- Design the lower bearing block of a soldering robot's head. In mm: x right and y back from the iron's turning axis, z up from the block's underside.
- On the axis: two ball bearings 20 x 32 x 7, pressed on a turning hub. A retainer's spigot enters 3 from below to hold them.
- At x 26, y 30: the lower end of a ball screw in a 6 x 13 x 5 bearing. The screw is fixed lengthwise at its top.
- At x -28.5, y 31.5: a NEMA 17 motor, its flange at z 45. Its belt to the hub is tensioned by shifting the motor. The pulleys start at z 21.
- On top, x 31 to 41, y -16 to 4: a post that takes the lift's lower end stop.
- Behind, at y 53: a vertical mounting plate.
- Around: a sheet cover, 101 wide inside, its front at y -20.5. Its two front corners are cut off at 45 degrees, 12.1 each way inside.
- Turning torque at most 0.8 N m; 10 N upward at the tip, 57 off the axis.
- 300 a year, indoors.

Hub, screw and motor all need exact places in one piece, so the block is milled from aluminium 6061 plate, with bored bearing seats, and anodised.

Its 20 mm height is a sum: 3 mm for the retainer's spigot, 14 mm for two bearings and a 3 mm lip above them. That stays 1 mm under the pulleys. The seat is 32.01 mm wide, so the outer rings slip in; only the inner rings are pressed, on the hub, and no press force has to pass through the balls.

The screw's lower bearing also slips into its seat, which is 6 mm deep for a 5 mm ring. It can therefore move lengthwise and doesn't fight the fixed upper end.

The motor's M3 screws pass 4.2 mm holes, which leave 0.6 mm of play each way to tension the belt. Three M4 threads and two dowels join the block to the plate behind. The outline fills the cover, which is screwed to the block's sides.

CAD program (CadQuery, mm):

```python
"""Bottom block. x and y run from the iron's turning axis; z = 0 lies 2 below the block's underside, so every z here is 2 more than in the brief."""

import math

import cadquery as cq

SHEET = 1.52
PITCH = {2: 0.4, 3: 0.5, 4: 0.7, 5: 0.8, 6: 1, 8: 1.25}
CLEARANCE = {2: 2.4, 3: 3.4, 4: 4.5, 5: 5.5, 6: 6.6, 8: 9}
COUNTERBORE = {3: 6, 4: 8, 5: 10, 6: 11}
BEARINGS = {685: (5, 11, 5), 686: (6, 13, 5), 688: (8, 16, 5), 6900: (10, 22, 6), 6804: (20, 32, 7)}
NEMA17_HOLES = 31
PRESS = 0.02
SLIP = 0.01  # play of a ring in an H7 seat, or on a g6 journal
DOWEL_D = 4
DOWEL_L = 16
HEAD_HALF = 52
HEAD_FRONT = -22
HEAD_CHAMFER = 13
HEAD_BLEND = 6
PLATE_FRONT = 53
BOTTOM_Z = (2, 22)
R_MOTOR_AT = (-28.5, 31.5)
R_MOTOR_Z = 47
HUB_SEAT_TOP = 19
HUB_RETAINER_HOLES = 41
POST_X = (31, 41)
POST_Y = (-16, 4)
Z_SCREW_AT = (26, 30)


def grid(us, vs):
    return [(u, v) for u in us for v in vs]


def pair(half, middle=0):
    return (middle - half, middle + half)


def corners(width, height, middle=(0, 0)):
    return grid(pair(width / 2, middle[0]), pair(height / 2, middle[1]))


MIDDLE_Z = sum(BOTTOM_Z) / 2
BOTTOM_SCREWS = grid((-28, 4, 42), [MIDDLE_Z])
BOTTOM_DOWELS = grid((-35.5, 26), [MIDDLE_Z])
R_MOTOR_SCREWS = corners(NEMA17_HOLES, NEMA17_HOLES, R_MOTOR_AT)
HUB_RETAINER_SCREWS = grid(pair(HUB_RETAINER_HOLES / 2), [0])
POST_SCREWS = grid([sum(POST_X) / 2], pair(5, sum(POST_Y) / 2))
COVER_SCREWS = [(38, BOTTOM_Z[1] - 4)]


def drill(face, points, d, depth):
    """Holes from a workplane that looks into the material."""
    return face.pushPoints(points).circle(d / 2).extrude(depth)


def tap(face, points, thread, depth):
    """Blind threads, drilled three pitches deeper."""
    return drill(face, points, thread, depth).union(
        drill(face, points, thread - PITCH[thread], depth + 3 * PITCH[thread])
    )


t, seat, (_, tail_d, tail_width) = BOTTOM_Z[1] - BOTTOM_Z[0], BEARINGS[6804][1] + SLIP, BEARINGS[686]

# The plate fills the head cover, inside its sheet
half, front = HEAD_HALF - SHEET, HEAD_FRONT + SHEET
shift = SHEET * math.tan(math.radians(22.5))
flat = HEAD_HALF - HEAD_CHAMFER - shift
side = HEAD_FRONT + HEAD_CHAMFER + shift

bottom = cq.Workplane("XY", origin=(0, 0, BOTTOM_Z[0]))
back = cq.Workplane("XZ", origin=(0, PLATE_FRONT, 0))
left = cq.Workplane("YZ", origin=(-half, 0, 0))

part = (
    cq.Workplane("XY", origin=(0, 0, BOTTOM_Z[0]))
    .polyline([(-half, PLATE_FRONT), (-half, side), (-flat, front), (flat, front), (half, side), (half, PLATE_FRONT)])
    .close()
    .extrude(t)
    .edges("|Z and (not >Y)")
    .fillet(HEAD_BLEND + 1)
    .edges("|Z and >Y")
    .fillet(3)
)

# seat for two 6804
part = part.cut(drill(bottom, [(0, 0)], seat, HUB_SEAT_TOP - BOTTOM_Z[0]))
part = part.cut(drill(bottom, [(0, 0)], round(seat) - 3, t))
part = part.cut(tap(bottom, HUB_RETAINER_SCREWS, 3, 10))

# a 686 floats in here
tail_seat = cq.Workplane("XY", origin=(0, 0, BOTTOM_Z[1] - tail_width - 1))
part = part.cut(drill(tail_seat, [Z_SCREW_AT], tail_d + SLIP, tail_width + 1))
part = part.cut(drill(bottom, [Z_SCREW_AT], tail_d - 3, t))

part = part.cut(drill(bottom, R_MOTOR_SCREWS, 4.2, t))  # play to tension the belt
part = part.cut(drill(bottom, R_MOTOR_SCREWS, 7, R_MOTOR_Z - 36 - BOTTOM_Z[0]))

part = part.cut(drill(bottom, POST_SCREWS, CLEARANCE[3], t))
part = part.cut(drill(bottom, POST_SCREWS, COUNTERBORE[3], t - 10))

part = part.cut(tap(back, BOTTOM_SCREWS, 4, 12))
# reamed tight for half of a dowel
part = part.cut(drill(back, BOTTOM_DOWELS, DOWEL_D - PRESS, DOWEL_L / 2 + 3))

cover_holes = tap(left, COVER_SCREWS, 3, 6)
part = part.cut(cover_holes).cut(cover_holes.mirror("YZ"))

result = part
```
